This shaft takes one track's drive from a gearmotor inside the hull to a chain sprocket outside it. Distances run outward from the hull's middle plane.

- Gearmotor: hollow output, bore 20 mm with a 6 mm keyway, from 42 to 116 mm. The shaft must slide in from outside.
- Ball bearing 20 x 42 x 12 mm, from 120 to 132 mm. It must locate the shaft both ways.
- Lip seal for a 25 mm running diameter, its lip at 136 mm.
- Sprocket: bore 20 mm with a 6 mm keyway, hub from 143 to 165 mm, chain at 153 mm. It must be clamped endways and come off in service.

Torque is 24 N m rated and 48 N m peak; the chain then pulls 950 N sideways. Wet soil reaches the outer end. We need 80 a year.

Rust under the seal lip would soon cut it, so I turn the shaft from 303 stainless bar. It runs from 60 to 164.5 mm.

The inner end is 19.98 mm, to slide into the gearmotor. The bearing seat is 20.01 mm, for a press fit, between a circlip groove and a 25 mm collar. That collar is also the seal's track and the shoulder for the sprocket. The outer end stops 0.5 mm inside the hub's face, so that an M6 end screw and washer clamp the hub and not the shaft.

Each keyway is 3.5 mm deep. The sprocket's key is square-ended and bears on 21.5 mm of the hub: 2,400 N / (21.5 × 2.5) = 45 MPa at rated torque. Its seat runs 3.5 mm into the collar and ends 3.5 mm short of the seal lip. The 19 mm circlip groove sees 36 MPa of torsion at the peak.

Turning is done from both ends, then the keyways are milled.

The model, in CadQuery:

```python
"""Drive shaft."""

import cadquery as cq

SLIP, SEAT_GRIP = 0.02, 0.01  # off a shaft that slides in, and on to one that a bearing is pressed on
HALF = 120  # half the hull's width
BEARING_BORE, BEARING_WIDTH = 20, 12
CLIP_GROOVE, CLIP_SLOT = 19, 1.3
SPROCKET_HUB_Y = 143
SPROCKET_HUB = 22
SHAFT_START, SHAFT_COLLAR = 60, 25
SHAFT_END = SPROCKET_HUB_Y + SPROCKET_HUB - 0.5  # the end screw clamps the hub, not the shaft

# DIN 6885 A, or B with square ends: the depth of its seat, and its middle along the shaft
KEY_WIDTH, KEY_HIGH, KEY_DEPTH = 6, 6, 3.5
GEARMOTOR_KEY_LENGTH, GEARMOTOR_KEY_Z = 32, 90
SPROCKET_KEY_LENGTH, SPROCKET_KEY_Z = SPROCKET_HUB, SHAFT_END - SPROCKET_HUB / 2  # 45 MPa in the sprocket at the rated 24 N m


def keyway(radius, length, z):
    """The round-ended seat of a key, in the shaft's +x side."""
    return (
        cq.Workplane("YZ", origin=(radius - KEY_DEPTH, 0, z))
        .slot2D(length, KEY_WIDTH, 90)
        .extrude(KEY_DEPTH + KEY_HIGH)
    )


r, seat = (BEARING_BORE - SLIP) / 2, (BEARING_BORE + SEAT_GRIP) / 2
collar, clip = HALF + BEARING_WIDTH, HALF - CLIP_SLOT

shaft = (
    cq.Workplane("XZ")
    .polyline([
        (0, SHAFT_START),
        (r - 1, SHAFT_START),
        (r, SHAFT_START + 1),
        (r, clip),
        (CLIP_GROOVE / 2, clip),
        (CLIP_GROOVE / 2, HALF),
        (seat, HALF),
        (seat, collar),
        (SHAFT_COLLAR / 2, collar),
        (SHAFT_COLLAR / 2, SPROCKET_HUB_Y - 1),
        (SHAFT_COLLAR / 2 - 0.5, SPROCKET_HUB_Y),
        (r, SPROCKET_HUB_Y),
        (r, SHAFT_END - 0.5),
        (r - 0.5, SHAFT_END),
        (0, SHAFT_END),
    ])
    .close()
    .revolve(360, (0, 0, 0), (0, 1, 0))
)

shaft = shaft.cut(keyway(BEARING_BORE / 2, GEARMOTOR_KEY_LENGTH, GEARMOTOR_KEY_Z))
# for square ends the seat runs on by half a width each way
shaft = shaft.cut(keyway(BEARING_BORE / 2, SPROCKET_KEY_LENGTH + KEY_WIDTH, SPROCKET_KEY_Z))

shaft = shaft.faces(">Z").workplane(origin=(0, 0, SHAFT_END)).hole(6, 18)

result = shaft
```
